At each corner of a toy quadcopter, something has to meet the wall before the propeller does. Measure from the rotor's axis, outward along the arm, and up from the body's seam.

- The propeller is 120 mm across; its blades turn 26 to 37 mm up.
- A flat wall may come from any heading up to 56° either side of the arm.
- The pod ends in a flat 13 mm out. Two notches there, ±7.5 mm across, are 4.5 mm wide at the top and 3.55 mm high from the seam. Ribs above and below continue them inward to 6.4 mm.
- A shelf level with the seam, 13.8 mm wide, reaches to 17.8 mm. A 1.4 x 6 mm screw comes up through it at 15.4 mm and stands 3.8 mm proud.

The 137 g craft will drift into walls again and again. Stay within 100 mm of the axis. We need 400,000 a year.

A knock here should bend the part, not break it, so it is injection moulded in polypropylene as an open frame of oval rods.

The rail runs 43.8 degrees to either side of the arm, at a radius of 80.5 to 82 mm. Its inner side stays 19 mm outside the blade tips. At 56 degrees off the arm, the rail's end still reaches 82 mm toward the wall, against the propeller's 60 mm. A 3.2 mm bead blunts each end.

The rail is 2.6 mm wide and 3.6 mm high in the middle and thins toward its ends. Two spokes taper from 2.8 x 4 mm at the root to 2.2 x 2.8 mm at the rail, and lighter rods tie them together.

A screw alone would have to resist the whole lever of the rail. Two prongs, 4.2 mm wide, therefore reach 6.6 mm into the pod and bear on its ribs. The screw bites into the root block and only keeps them in.

CAD program (CadQuery, mm):

```python
"""Propeller guard. Two prongs slide into the pod, between ribs of both shells, and carry the knocks on the rail; a screw keeps them in.
The rotor's axis is z, and x points outward along the arm. Heights are above the floor the craft stands on, so the body's seam lies at z = 32."""

import math
import cadquery as cq

SEAM = 32
SCREW_LONG = 6
PILOT = 1.1
RAIL = [(80.5, 0, 53.8), (80.6, 14, 54.2), (81, 27, 55.8), (81.3, 36, 59.8), (81.8, 43.8, 66.2)]
SPOKE = [(15.6, 7.4, 35), (33, 14.8, 37), (46, 21.2, 41.2), (58, 28.2, 46.4), (72.2, 36.8, 55.8)]
CROSS = (63, 0, 42.4)
BRANCH_MID, STEM_MID = (47.6, 6, 39.2), (72.3, 0, 47.3)
BEAD_D = 3.2
ROOT_U, ROOT_LONG, ROOT_WIDE, ROOT_TOP = 15.4, 4.2, 20, 37.4
PRONG_W = 7.5
PRONG_WIDE = 4.2
PRONG_TIP = 6.4
PRONG_TOP = 35.4
LUG_THICK = 2.2
SIDES = (1, -1)


def polar(r, angle, z=0):
    return cq.Vector(r * math.cos(math.radians(angle)), r * math.sin(math.radians(angle)), z)


def guard_rods():
    """The centre line of each rod, with its oval sections (wide, high) at even steps along it."""
    flip = lambda p, side: (p[0], side * p[1], p[2])
    rail = [polar(r, -angle, z) for r, angle, z in RAIL[:0:-1]] + [polar(*p) for p in RAIL]
    rods = [(rail, [(1.7, 2), (2.5, 3.4), (2.6, 3.6), (2.6, 3.6), (2.5, 3.4), (1.7, 2)]),
            ([flip(SPOKE[3], -1), CROSS, SPOKE[3]], [(1.9, 2.4)] * 2),
            ([CROSS, STEM_MID, polar(*RAIL[0])], [(1.6, 2)] * 2)]
    for side in SIDES:
        rods.append(([flip(p, side) for p in SPOKE], [(2.8, 4), (2.4, 3.2), (2.2, 2.8)]))
        rods.append(([flip(SPOKE[1], side), flip(BRANCH_MID, side), flip((CROSS[0], 0.3, CROSS[2]), side)], [(1.6, 2), (1.4, 1.8)]))
    return [(cq.Edge.makeSpline([cq.Vector(p) for p in points]), sizes) for points, sizes in rods]


def rod(path, sizes):
    sections, count = [], round(path.Length() / 7) + 3
    for k in range(count):
        f = k / (count - 1)
        step = min(int(f * (len(sizes) - 1)), len(sizes) - 2)
        wide, high = (a + (b - a) * (f * (len(sizes) - 1) - step) for a, b in zip(sizes[step], sizes[step + 1]))
        way = path.tangentAt(f)
        sections.append(cq.Wire.makeEllipse(high / 2, wide / 2, path.positionAt(f), way, cq.Vector(0, 0, 1) - way * way.z))
    return cq.Solid.makeLoft(sections)


parting = SPOKE[0][2]


def drafted(outline, z, taper):
    """The outline drawn from the parting plane to height z, narrowing on the way."""
    return cq.Workplane("XY", origin=(0, 0, parting)).placeSketch(outline).extrude(z - parting, taper=taper)


root = cq.Sketch().push([(ROOT_U, 0)]).rect(ROOT_LONG, ROOT_WIDE).reset().vertices().fillet(1.4)
prongs = (
    cq.Sketch()
    .push([((PRONG_TIP + ROOT_U) / 2, s * PRONG_W) for s in SIDES])
    .rect(ROOT_U - PRONG_TIP, PRONG_WIDE)
    .reset()
    .vertices()
    .fillet(0.8)
)
guard = (
    drafted(root, ROOT_TOP, 6)
    .union(drafted(root, SEAM, 2))
    .union(drafted(prongs, PRONG_TOP, 40))
    .union(drafted(prongs, SEAM, 3))
)
for path, sizes in guard_rods():
    guard = guard.union(cq.Workplane(obj=rod(path, sizes)))

radius, angle, z = RAIL[-1]
guard = guard.union(cq.Workplane("XY").pushPoints([polar(radius, side * angle, z) for side in SIDES]).sphere(BEAD_D / 2))

pilot = cq.Workplane("XY", origin=(ROOT_U, 0, SEAM)).circle(PILOT / 2).extrude(SCREW_LONG - LUG_THICK + 0.6)
result = guard.cut(pilot)
```
